Metal fittings sit at the bottom of a bathing prosthesis's socket, right under the end of the wearer's limb. Something has to lie between them.

All heights are from the socket's floor, on its centre line:
- A steel plate, 51 mm square, has its top at 5 mm. On it stand four posts of 11 mm diameter, up to 13 mm, on a 36 mm square, with a 0.8 mm radius round the foot of each.
- A valve head, 16 mm across, rises from 5 to 8 mm in the centre. A 6 mm hexagon key must reach it from above.
- The socket's room widens from 54.4 mm square (corner radius 9.2) at 5 mm to 68 mm square (corner radius 30) at 24 mm.
- The limb's rounded end rests 16 mm up in the middle.
- The socket's walls carry the weight. If the limb sinks, up to 1334 N can land here briefly.
- It must not soak up sweat or sea water. 600 a year.

Closed-cell foam cushions and takes up no water. Pressed in a mould, it gets its pockets and its dish in one go.

The outside follows the socket's taper, so the pad cannot shift sideways. The top is a dish 56 mm across, falling from 24 mm at the rim to 16 mm in the middle, to match the limb's end. A 2 mm radius softens the outer edge.

Four pockets take the posts. At least 5 mm of foam stays over them, since a hard spot there would hurt. Their sides taper by 2° to leave the mould. The radius round each post's foot reaches 0.5 mm into the pocket's edge, where the soft foam gives way. A well in the centre, 17 mm across at the bottom, clears the valve's head by 0.5 mm all round and lets the key in.

If the limb sinks, 1334 N over the dish, less the well, is 0.6 MPa. That will squash the foam hard, so the cover over the posts has to be tried on a wearer.

The part in CadQuery (millimetres):

```python
"""End pad. Cushions the limb's end and covers the anchor (the steel plate) and its posts; a key reaches the valve through its well"""

import math
import cadquery as cq

bolt_square = 36
floor_fillet_r = 2
print_play = 0.3  # the socket is printed, and its sizes stray by less than this
anchor_size, anchor_thickness = 51, 5
post_d = 11
post_height = 13
pad_size, pad_corner_r, pad_top, pad_edge_r = 68, 30, 24, 2  # over the floor
pad_dish_d, pad_floor = 56, 11
valve_head_d = 16
valve_play = 1


def tan(degrees):
    return math.tan(math.radians(degrees))


bed_size = anchor_size + 2 * (floor_fillet_r - print_play)  # the socket's room at the plate's top: 1.7 mm wider than the plate all round


def bolt_plate(size):
    """A square whose round corners are centred on the four posts."""
    return cq.Sketch().rect(size, size).vertices().fillet((size - bolt_square) / 2)


def pad_body():
    """The pad before it is dished: from the anchor's top it widens into the socket's room."""
    top = cq.Sketch().rect(pad_size, pad_size).vertices().fillet(pad_corner_r)
    return (
        cq.Workplane("XY")
        .placeSketch(
            bolt_plate(bed_size).moved(cq.Location(cq.Vector(0, 0, anchor_thickness))),
            top.moved(cq.Location(cq.Vector(0, 0, pad_top))),
        )
        .loft(ruled=True)
    )


def post_pockets():
    post = cq.Solid.makeCone(post_d / 2 + post_height * tan(2), post_d / 2, post_height)
    return cq.Workplane("XY").rarray(bolt_square, bolt_square, 2, 2).eachpoint(post)


def dish():
    """The dish and the valve's well below it; the dish is level where it meets the well."""
    well, crest = (valve_head_d + valve_play) / 2, (pad_dish_d / 2, pad_top)
    floor = (well + pad_floor * tan(2), anchor_thickness + pad_floor)
    run, rise = crest[0] - floor[0], crest[1] - floor[1]
    radius = (run**2 + rise**2) / (2 * rise)
    half_angle = math.atan2(rise, run)
    middle = (
        floor[0] + radius * math.sin(half_angle),
        floor[1] + radius * (1 - math.cos(half_angle)),
    )
    return (
        cq.Workplane("XZ")
        .moveTo(*crest)
        .lineTo(0, pad_top)
        .lineTo(0, anchor_thickness)
        .lineTo(well, anchor_thickness)
        .lineTo(*floor)
        .threePointArc(middle, crest)
        .close()
        .revolve(360, (0, 0, 0), (0, 1, 0))
    )


pad = pad_body().faces(">Z").edges().fillet(pad_edge_r)

result = pad.cut(dish()).cut(post_pockets())
```
